This bar lies under the sheet-steel lid of a forklift robot's left leg and gives the pallet guides on top something firm to be screwed to. A braking pallet can push a guide sideways with 1.3 kN.

Sizes are from the leg tips (y), the machine's centreline (x) and the floor (z).
- Three frame plates, 25 mm thick, support it at z = 255; their middles are at y = 262.5, 924.5 and 1,352.5, with an M8 thread in each at x = −590.
- The lid's underside is at z = 267.
- Guide screws, M8: x = −590, y = 225, 425, 885, 1,085. Foot screws, M5: x = −585, y = 115, 585, 775, 1,245.
- The shell's slanting edge passes from x = −588 at y = 104 to −607 at y = 132.
- Between y = 550 and 800 the drive unit below rises to z = 261.5.

We build 150 a year.

The supports and the lid leave 12 mm, so I laser-cut the bar from 12 mm S355 plate, 30 mm wide and from y = 104 to 1,365. It then supports the lid along its whole length, and the guide screws clamp the lid to it.

The screws into the frame plates are countersunk M8, because the lid lies flat on top. The guides' M8 and M5 holes are tapped right through the bar, so nobody needs to hold a nut inside the leg.

Over the drive unit I mill 7 mm off the underside from y = 540 to 810. The 5 mm left ends at z = 262, just above the highest point of the unit. Two M5 threads fall in this thin part and still have six turns; all four M8 threads lie in full thickness.

The front outer corner is cut off at a slant to follow the shell's edge.

CAD program (CadQuery, mm):

```python
"""Left guide bar. Its x = 0 is the bar's centreline, at x = -590 on the machine, and its z = 0 the bar's underside, at z = 255; y counts from the leg tips. The right-hand bar is drawn first and mirrored at the end."""

import cadquery as cq

HEAVY = 25  # frame plate
SHEET = 3  # shells and guards
DECK_Z = 270
LID_Z = DECK_Z - SHEET
STRIP_W = 90
STRIP_Z = (255, LID_Z)
STRIP_RELIEF = (540, 810, 7)  # over the drive unit: from, to, depth
GUIDE = (25, 450, 65)
GUIDE_TAB = (15, 20)  # at either end of its foot plate: width, length
GUIDE_Y = (125, 785)
GUIDE_SCREW_Y = (100, 300)
GUIDE_BAR = (30, 104)  # width, start
BULKHEAD_Y = (250, 912, 1340)
CLEAR = {3: 3.4, 4: 4.5, 5: 5.5, 6: 6.6, 8: 9, 10: 11, 12: 13.5, 16: 17.5}

TAB_HOLES = [((GUIDE_TAB[0] - GUIDE[0]) / 2, y) for y in (-GUIDE_TAB[1] / 2, GUIDE[1] + GUIDE_TAB[1] / 2)]
TAB_SCREWS = [(x, start + y) for start in GUIDE_Y for x, y in TAB_HOLES]
GUIDE_BAR_SCREWS = [(0, y + HEAVY / 2) for y in BULKHEAD_Y]
STRIP_T = STRIP_Z[1] - STRIP_Z[0]

(w, start), end = GUIDE_BAR, BULKHEAD_Y[2] + HEAVY

relief = (
    cq.Workplane("XY", origin=(0, STRIP_RELIEF[0], 0))
    .box(STRIP_W, STRIP_RELIEF[1] - STRIP_RELIEF[0], STRIP_RELIEF[2], centered=(True, False, False))
)

# the guides' screws clamp the lid to it; its point follows the bevel
bar = (
    cq.Workplane("XY")
    .polyline([(-w / 2, start), (-4, start), (w / 2, start + 28), (w / 2, end), (-w / 2, end)])
    .close()
    .extrude(STRIP_T)
    .cut(relief)
)

# clearance holes for ISO 10642 screws
bar = (
    bar.faces(">Z").workplane(origin=(0, 0, 0))
    .pushPoints(GUIDE_BAR_SCREWS)
    .cskHole(CLEAR[8], 2 * 1.12 * 8, 90)
)

bar = (
    bar.faces(">Z").workplane(origin=(0, 0, 0))
    .pushPoints([(0, y + s) for y in GUIDE_Y for s in GUIDE_SCREW_Y])
    .hole(8)
    .faces(">Z").workplane(origin=(0, 0, 0))
    .pushPoints(TAB_SCREWS)
    .hole(5)
)

result = bar.mirror("YZ")
```
